Between an earthed heat sink and six clipped power parts, some with live backs at up to 390 V, heat must pass and current must not. Heights count from the circuit board and lengths from the sink's middle: the sink's flat face is 170 mm long and runs from 3 to 50 mm high, the parts cover −80 to 76 mm and reach 29 mm high, and their live leads run down to the board in front of the face. The feet of the spring clips that press each part with 50 N sit on the bare face from 33.75 mm up; the hottest small part gives 7 W through 15.9 x 21 mm, and 1,500 sets are built a year.

One sheet behind all six parts leaves no joints for a spark to find, and because the clips sit above it no screw has to pierce it. It is ceramic-filled silicone on glass cloth, die cut, with adhesive on one face so that it stays put while the parts are clipped on.

It measures 170 × 32 mm and runs from 1 to 33 mm above the board. The top ends 0.75 mm below the clips' feet and 4 mm above the tallest part. The bottom hangs 2 mm below the sink's edge, so it also screens the live leads from that edge. At the ends it passes the parts by at least 5 mm.

Thickness is a trade between insulation and heat. At 0.5 mm, with a grade of 1.5 W/m K, the 7 W part loses about 7 K across it.

CAD program (FreeCAD, mm):

```python
"""Mains thermal pad, drawn lying flat: X runs along the sink from its middle, Y is the height above the circuit board, Z the thickness."""

import FreeCAD as App
import Part
from FreeCAD import Vector

PAD_T = 0.5
PAD_H = 32
PAD_Z = 17
MAINS_SINK = {"length": 170}

pad = Part.makeBox(
    MAINS_SINK["length"],
    PAD_H,
    PAD_T,
    Vector(-MAINS_SINK["length"] / 2, PAD_Z - PAD_H / 2, 0),
)
upright_edges = [
    e for e in pad.Edges
    if abs(e.Vertexes[0].Z - e.Vertexes[1].Z) > PAD_T / 2
]
result = pad.makeFillet(2, upright_edges)

Part.show(result)
```
